Two greased plastic gears of a small servo turn independently on one fixed axle, which is the part wanted here. Counting up from the floor of its lower socket, that socket ends at 1.85 mm, the upper one runs from 11.5 to 14.2, and the gears lie between; at stall they push sideways with up to 54 N in all, centred at 8.7, and the axle should bend by no more than about 0.05 mm so that the teeth stay in mesh. Gear bores and sockets will be made to suit its diameter, but the smaller gear's teeth have a root circle of 2.4 mm and need at least 0.5 mm of plastic beneath them, and the upper socket is lowered over the axle blind. Yearly need: 200,000.

The root circle allows 1.4 mm at most, less running play. I take 1.2 mm. Treated as a beam on its two sockets, 9.65 mm apart, it sees 54 x 6.85 x 2.8 / 9.65 = 107 N mm, which gives about 630 MPa and 0.04 mm of bend. At 1.0 mm the bend would double and pass the limit.

Mild steel would stay bent at that stress. Bearing steel 100Cr6, hardened, has ample reserve, and ground it makes a smooth journal for plastic. It is cut from wire, hardened and ground, so a plain cylinder without grooves or shoulders is the cheapest form.

A length of 14 mm fills the lower socket and 2.5 mm of the upper one, and stays 0.2 short of its end, so the pin never holds the case open. Both ends have 0.15 mm chamfers, which help it into its sockets and make it the same either way up.

CAD program (build123d, mm):

```python
"""Long pin."""

from build123d import *

PIN_D, PIN_CHAMFER = 1.2, 0.15
LONG_PIN_L = 14


def turned(points, x=0, y=0, mode=Mode.ADD):
    """Revolves a half section about the upright through x, y. Its corners are (diameter, z) or (diameter, z, rounding)."""
    with BuildSketch(Plane.XZ.shift_origin((x, 0, 0)).offset(-y)) as half:
        Polygon(*[(p[0] / 2, p[1]) for p in points], align=None)
        for d, z, radius in (p for p in points if len(p) == 3):
            fillet(half.vertices().sort_by_distance((d / 2, z, 0))[0], radius)
    return revolve(half.sketch, Axis((x, y, 0), (0, 0, 1)), mode=mode)


length = LONG_PIN_L

end = PIN_D - 2 * PIN_CHAMFER
with BuildPart() as pin:
    turned([(0, 0), (end, 0), (PIN_D, PIN_CHAMFER), (PIN_D, length - PIN_CHAMFER), (end, length), (0, length)])

result = pin.part
```
